This shaft brings the motion of a gear motor inside an ROV's hull to the camera's tilt axis in front of it, and must hold the camera still with the power off. Zero is the hull's front face, plus is aft.

- Wheel: 40 teeth, module 0.6, axis at −60, 16 mm from the shaft's axis, loaded with up to 2 N m either way.
- Bush, 3 mm bore, from −77 to −71.
- Two ball bearings 10 × 19 × 5, at 3 to 8 and 14 to 19.
- Gear motor shaft, 4 mm with a flat, entering from 19 to 10; M3 set screw.
- The shaft is fitted from aft through a 9.8 mm hole that starts at the front face.
- Greased, dry. 20 a year.

Holding without power asks for a small lead angle. A single start at module 0.6 on an 8 mm pitch circle advances 1.885 mm a turn. That is 4.3°, so it locks at any friction above 0.075. An 8 mm worm also gives the required centre distance, (24 + 8) / 2 = 16.

Two newton metres on the wheel's 12 mm radius push the worm along with 167 N. A 12.5 mm collar between the two bearings takes this in both directions. It also holds the M3 set screw, and the motor's shaft ends in a 4.02 bore inside it.

The thread is 14 mm long and 9.2 across its tips. The shank has the same 9.2, so both pass the 9.8 hole. A 2.95 pin runs in the far bush.

I turn it from 303, which cuts cleanly. The part is long and thin, so the driven end comes first, then the thread close to the collet. A centre in the pin's tip supports the shank's cut.

The model, in FreeCAD:

```python
"""Worm."""

from math import pi, radians, tan
import FreeCAD as App
import Part
from FreeCAD import Vector

TILT_Y = -60
CAVITY_FRONT = 11
MODULE = 0.6
WORM_D = 8
WORM_LEAD, WORM_HALF, WORM_BEARING, WORM_PIN = pi * MODULE, 7, 3, 2.95
DRIVE_STACK = 16
DRIVE_SET = 8.5


def section(points):
    """Half section of a turned piece from (diameter, length) corners; a third number chamfers that corner."""
    corners = []
    for before, (d, z, *cut), after in zip(points[-1:] + points, points, points[1:] + points[:1]):
        here = Vector(d / 2, 0, z)
        if cut:
            corners += [here + (Vector(p[0] / 2, 0, p[1]) - here).normalize() * cut[0] for p in (before, after)]
        else:
            corners.append(here)
    return Part.Face(Part.makePolygon(corners + corners[:1]))


def motor_end(start):
    """Corners of a shaft's driven end, from its first bearing on: journal, collar, journal, and the socket for the gear motor's shaft."""
    end = start + DRIVE_STACK
    return [(WORM_TIP, start - 0.4), (10, start), (10, start + 5), (12.5, start + 5), (12.5, end - 5), (10, end - 5), (10, end, 0.3), (4.02, end)]


WORM_ROOT, WORM_TIP = WORM_D - 2.5 * MODULE, WORM_D + 2 * MODULE
WORM_GAP = pi * MODULE / 2 - 2.5 * MODULE * tan(radians(20))  # width of the groove's floor

front, back, end = TILT_Y - WORM_HALF, TILT_Y + WORM_HALF, WORM_BEARING + DRIVE_STACK
tip, start = TILT_Y - CAVITY_FRONT - 5.5, TILT_Y - 5 * WORM_LEAD
flank = (WORM_TIP - WORM_ROOT) / 2 + 0.1

# one turn of the groove
helix = Part.Wire(Part.makeHelix(WORM_LEAD, WORM_LEAD, WORM_D / 2).Edges)
corners = [Vector(WORM_ROOT / 2 + up, 0, s * (WORM_GAP / 2 + up * tan(radians(20))))
           for up, s in ((0, 1), (0, -1), (flank, -1), (flank, 1))]
groove = Part.makePolygon(corners + corners[:1])
turn = helix.makePipeShell([groove], True, True)

worm = section([(0, tip + 1.04), (1.2, tip), (WORM_PIN, tip, 0.3), (WORM_PIN, front), (WORM_TIP, front), (WORM_TIP, back), (WORM_ROOT - 0.3, back), (WORM_ROOT - 0.3, back + 4), (WORM_TIP, back + 4),
                *motor_end(WORM_BEARING), (4.02, end - 11), (0, end - 11)]).revolve(Vector(0, 0, 0), Vector(0, 0, 1), 360)
for k in range(10):
    worm = worm.cut(turn.translated(Vector(0, 0, start + k * WORM_LEAD)))

# set screw hole, from the collar into the socket
worm = worm.cut(Part.makeCylinder(3 / 2, 7, Vector(0, 0, WORM_BEARING + DRIVE_SET), Vector(1, 0, 0)))

result = worm
Part.show(result)
```
